A survey drone's electronics sit under an opening in the back of its fuselage. We need the lid. It comes off only for service.

- The recess is 208 mm long and 72 to 78 mm wide, with 18 mm corners.
- The lid's outside continues the fuselage skin, which falls about 3.5 mm from the centreline to the long edges and about 10 mm from front to rear.
- A 6 mm ledge runs round the recess, 3.15 mm under the skin. Foam tape 3 mm thick and 3 mm wide lies on it and must be squeezed to about 2.15 mm. It pushes back with 0.04 N per mm, about 20 N in all.
- The ledge can be given lugs wherever the lid needs them.
- Nothing may stand out into the airflow.
- Showers, dust, -10 to 40 °C.
- 24 a year.

The seal pushes all round the edge, so the lid has to be held at short intervals or it will bow and leak. Ten M3 screws do this, about 48 mm apart along the sides. A quick catch would save time only on a lid that is opened often.

The skin is doubly curved and only 24 are needed, so it is sintered in PA12 and painted, without a mould. The panel is 1 mm thick, which leaves the 2.15 mm that the squeezed foam needs above the ledge. Its edge stands 0.5 mm inside the recess all round.

At each screw a 10 mm pad reaches down to its lug, so tightening stops on solid plastic and the foam's squeeze is set by the parts. The heads bear 2 mm under the skin in 6.4 mm recesses, clear of the airflow. The 3.4 mm holes give each screw 0.2 mm of play each way, which does not take up all the scatter of printed parts: at about 0.3%, the end screws, 94 mm from the middle, can be 0.28 mm out in the lid and as much in the fuselage, nearly 0.6 mm together. So each lid is fitted to its own fuselage before painting. Edges, holes, head recesses and pads that bind are filed, by up to 0.4 mm, and the two are marked as a pair.

The screws pass through the lid inside the foam ring, and a dry head on sintered plastic is not watertight: rain that stands in the ten recesses would run down past the screws onto the electronics. So each head is bedded in neutral-cure silicone whenever the lid is closed. A bead under the head fills the hole's mouth, and the screw presses out the rest, so the pad still stops on its lug. The drone then stays out of the rain for a day while the silicone cures. At the next service the screws break it loose, and the old silicone is scraped off before new is laid.

CAD program (CadQuery, mm):

```python
"""Avionics hatch, drawn in its place on the aircraft.

x runs to port from the centreline, y aft from the nose, z up from the ground; the recess reaches from y 482 to 690.
"""

import math
import cadquery as cq

POD = [(0, 7, 224, 238, 231, 2, 2), (10, 17, 216, 250, 232, 2, 2.1), (30, 31, 204, 266, 233, 2.1, 2.3), (70, 51, 186, 287, 234, 2.2, 2.5),
       (130, 71, 169, 308, 236, 2.3, 2.6), (210, 87, 159, 326, 239, 2.4, 2.6), (310, 96, 154, 341, 242, 2.5, 2.6), (420, 98, 151, 349, 244, 2.6, 2.7),
       (540, 96, 151, 349, 245, 2.7, 2.8), (660, 89, 152, 342, 246, 2.7, 2.8), (740, 77, 157, 331, 248, 2.6, 2.7), (795, 60, 187, 318, 255, 2.4, 2.4),
       (835, 45, 214, 307, 262, 2.2, 2.2), (866, 34, 232, 300, 266, 2, 2)]


def between(rows, at):
    """The row at `at`, on curves that pass through the given rows and never overshoot them."""
    k = min(max(sum(r[0] <= at for r in rows) - 1, 0), len(rows) - 2)
    step = rows[k + 1][0] - rows[k][0]
    t = (at - rows[k][0]) / step

    def slope(j, i):
        sides = [((rows[n + 1][i] - rows[n][i]) / (rows[n + 1][0] - rows[n][0]), rows[n + 1][0] - rows[n][0]) for n in (j - 1, j) if 0 <= n < len(rows) - 1]
        (p, a), (q, b) = sides[0], sides[-1]
        return 3 * (a + b) / ((a + 2 * b) / p + (2 * a + b) / q) if p * q > 0 else 0

    return [(1 + 2 * t) * (1 - t) ** 2 * rows[k][i] + t * t * (3 - 2 * t) * rows[k + 1][i] + step * t * (1 - t) * ((1 - t) * slope(k, i) - t * slope(k + 1, i))
            for i in range(1, len(rows[0]))]


def stations(start, end, count):
    """Evenly spaced places from start to end."""
    return [start + (end - start) * k / (count - 1) for k in range(count)]


def oval(rows, y, wall=0.0):
    """The fuselage's row at y, `wall` under its skin."""
    here, ahead, behind = between(rows, y), between(rows, y - 0.5), between(rows, y + 0.5)
    return [v + way * wall * math.hypot(1, b - a) for v, a, b, way in zip(here, ahead, behind, (-1, 1, -1, 0, 0, 0))]


def oval_points(row, count=28):
    """(x, z) round a section, from low on the port side."""
    half, belly, back, mid, above, below = row
    points = []
    for k in range(count):
        c, s = math.cos(turn := (k - 3) * math.tau / count), math.sin(turn)
        power, high = (above, back - mid) if s > 0 else (below, mid - belly)
        r = (abs(c) ** power + abs(s) ** power) ** (-1 / power)
        points.append((half * r * c, mid + high * r * s))
    return points


def skin_z(x, y):
    """Height of the pod's back at x, y."""
    half, belly, back, mid, above, below = oval(POD, y)
    return mid + (back - mid) * (1 - abs(x / half) ** above) ** (1 / above)


def oval_wire(row, y):
    points = [cq.Vector(x, y, z) for x, z in oval_points(row)]
    return cq.Wire.assembleEdges([cq.Edge.makeSpline(points, periodic=True, parameters=list(range(len(points) + 1)))])


def hull(rows, places, wall=0.0):
    """A smooth body along y through the fuselage's rows."""
    return cq.Workplane(obj=cq.Solid.makeLoft([oval_wire(oval(rows, y, wall), y) for y in places]))


def post(x, y, z0, z1, d):
    return cq.Workplane("XY", origin=(x, y, z0)).circle(d / 2).extrude(z1 - z0)


HATCH_WALL = 1.0
HATCH_GAP = 0.5
HEAD_SINK = 2  # the holes lie inside the foam ring, so each head is bedded in neutral-cure silicone
HATCH_PAD = 1.6

# the recess: its ends along y, its half widths and its corner radius
y0, y1 = 482, 690
front, middle, rear = 38, 39, 36
corner = 18
screws = [(side * x, y) for side in (1, -1) for x, y in ((18, 492), (29, 538), (29, 586), (29, 634), (18, 680))]


def under_hatch(wall):
    """The fuselage `wall` under its skin, along this lid."""
    return hull(POD, stations(466, 704, 11), wall)


def hatch_prism(grow):
    """The hatch's outline, `grow` larger all round, drawn up through the skin."""
    return (
        cq.Workplane("XY", origin=(0, 0, 265))
        .moveTo(-front - grow, y0 - grow)
        .lineTo(front + grow, y0 - grow)
        .threePointArc((middle + grow, (y0 + y1) / 2), (rear + grow, y1 + grow))
        .lineTo(-rear - grow, y1 + grow)
        .threePointArc((-middle - grow, (y0 + y1) / 2), (-front - grow, y0 - grow))
        .close()
        .extrude(110)
        .edges("|Z")
        .fillet(corner + grow)
    )


# where each screw head bears
seats = [(x, y, round(skin_z(x, y) - HEAD_SINK, 1)) for x, y in screws]

inside = under_hatch(HATCH_WALL)
for x, y, z in seats:
    inside = inside.cut(post(x, y, z - HATCH_PAD, z + 8, 10))

result = under_hatch(0).intersect(hatch_prism(-HATCH_GAP)).cut(inside)
for x, y, z in seats:
    result = result.cut(post(x, y, z, z + 8, 6.4)).cut(post(x, y, z - 5, z + 1, 3.4))
```
